A small robot car turns its camera head with a micro servo. This part holds that servo above the deck and carries the plate of a distance sensor in front.

Datum: the servo's axis at the deck's top face; x sideways, y rearward, z up.

- Servo: upper faces of its ears at z = 29.5. The body, 22.8 (along y) × 12.2 mm, continues upward, its middle at y = 5.3. M2 ear screws at y = −8.6 and 19.2.
- Deck: M3 threads at x = ±35.5, y = −28.5 and 31.5.
- Sensor plate: 51.6 mm wide, front face at y = −33. Its tabs reach z = 29.5, with M2.5 threads at x = ±20, y = −25.5.
- Leads leave toward the rear.
- Room: x = ±50; a computer, with its memory card, begins at y = 42.
- Load: 0.15 N·m servo stall and 0.5 N of head weight.
- Dry indoor use; 3,000 a year.

The servo and the sensor plate both hang at z = 29.5, so one flat roof serves them. I fold it from 1.5 mm aluminium 5052, laser-cut, as an inverted U, open at front and rear for the sensor and the leads.

The walls stand 56 mm apart outside and 53 inside, which leaves 0.7 mm on each side of the plate. The roof's window is 0.4 mm larger than the servo each way.

Four feet, 10 mm wide, turn outward to the deck's threads. Stall torque loads each screw by only 150 / (4 × 46) = 0.8 N, so the feet need no stiffening. Their position depends on four bends in a row, so the holes are slots, 4.4 × 3.4 mm, that take up 0.7 mm either way. Between the feet the walls end 0.5 mm above the deck, so that only the feet touch it. Notches 1.5 mm wide separate the feet from the walls. The feet are bent first, then the walls.

CAD program (CadQuery, mm):

```python
"""Sensor housing. The brief's datum, the servo's axis at the deck's top face, lies at (0, -44.5, 48) here; the axes point the same way."""

import math

import cadquery as cq

T = 1.5
BEND_R = 1.5
KNEE = BEND_R + T  # outside radius of a bend
RELIEF = 1.5
CLEAR = {2: 2.2, 2.5: 2.8, 3: 3.4, 4: 4.5}  # clearance holes for metric screws
DECK_Z = 48
HOUSE_HALF_W, HOUSE_FRONT, HOUSE_BACK, ROOF_Z = 28, -78, -8, 79
FOOT_W, FOOT_X, FOOT_END, FOOT_SLOT = 10, 35.5, 40, 4.4
FOOT_YS = (HOUSE_FRONT + FOOT_W / 2, HOUSE_BACK - FOOT_W / 2)
TAB_X = 20
TAB_Y = -70
SERVO_L, SERVO_W, SERVO_AXIS = 22.8, 12.2, 6.1
SERVO_PITCH = 27.8
SERVO_MID = SERVO_AXIS - SERVO_L / 2
EAR_XS = (SERVO_MID - SERVO_PITCH / 2, SERVO_MID + SERVO_PITCH / 2)
PAN_Y = -44.5
SIDES = (1, -1)


def hood(half_w, height, radius):
    """A block as long as the housing, standing on the hem, with its upper long edges rounded."""
    return (
        cq.Workplane(origin=(0, HOUSE_FRONT, hem))
        .box(2 * half_w, HOUSE_BACK - HOUSE_FRONT, height, centered=(True, False, False))
        .edges("|Y and >Z")
        .fillet(radius)
    )


def foot(y):
    """The +x foot at y, with the bend that joins it to the wall."""
    slot = cq.Workplane(origin=(FOOT_X, y, DECK_Z)).slot2D(FOOT_SLOT, CLEAR[3]).extrude(T)  # takes up the scatter of four bends
    return (
        cq.Workplane("XZ", origin=(0, y + FOOT_W / 2, 0))
        .moveTo(toe_x - KNEE, ankle)
        .threePointArc((toe_x - KNEE * DIAG, ankle - KNEE * DIAG), (toe_x, DECK_Z))
        .lineTo(FOOT_END, DECK_Z)
        .lineTo(FOOT_END, DECK_Z + T)
        .lineTo(toe_x, DECK_Z + T)
        .threePointArc((toe_x - BEND_R * DIAG, ankle - BEND_R * DIAG), (toe_x - BEND_R, ankle))
        .close()
        .extrude(FOOT_W)
        .edges("|Z and >X")
        .fillet(3)
        .cut(slot)
    )


DIAG = math.sqrt(0.5)
ankle = DECK_Z + KNEE
toe_x, hem = HOUSE_HALF_W + BEND_R, DECK_Z + 0.5
near, far = HOUSE_FRONT + FOOT_W, HOUSE_BACK - FOOT_W

# Roof and walls
housing = hood(HOUSE_HALF_W, ROOF_Z - hem, KNEE).cut(hood(HOUSE_HALF_W - T, ROOF_Z - T - hem, BEND_R))

# Room for the feet, and the bend reliefs beside them
feet_gaps = (
    cq.Workplane(origin=(0, 0, hem))
    .pushPoints([(0, y) for y in FOOT_YS])
    .box(2 * HOUSE_HALF_W, FOOT_W, ankle - hem, centered=(True, True, False))
)
reliefs = (
    cq.Workplane(origin=(0, 0, hem))
    .pushPoints([(0, near + RELIEF / 2), (0, far - RELIEF / 2)])
    .box(2 * HOUSE_HALF_W, RELIEF, ankle + 1 - hem, centered=(True, True, False))
    .edges("|X and >Z")
    .fillet(0.7)
)
housing = housing.cut(feet_gaps).cut(reliefs)

for y in FOOT_YS:
    housing = housing.union(foot(y)).union(foot(y).mirror("YZ"))

# The cut-out for the servo and its two ear holes; the longer end lies at +y
roof = cq.Workplane(origin=(0, 0, ROOF_Z - T))
window = (
    roof.center(0, PAN_Y - SERVO_MID)
    .rect(SERVO_W + 0.4, SERVO_L + 0.4)
    .extrude(T)
    .edges("|Z")
    .fillet(0.5)
)
ears = roof.pushPoints([(0, PAN_Y - x) for x in EAR_XS]).circle(CLEAR[2] / 2).extrude(T)
tabs = roof.pushPoints([(s * TAB_X, TAB_Y) for s in SIDES]).circle(CLEAR[2.5] / 2).extrude(T)

result = housing.cut(window).cut(ears).cut(tabs)
```
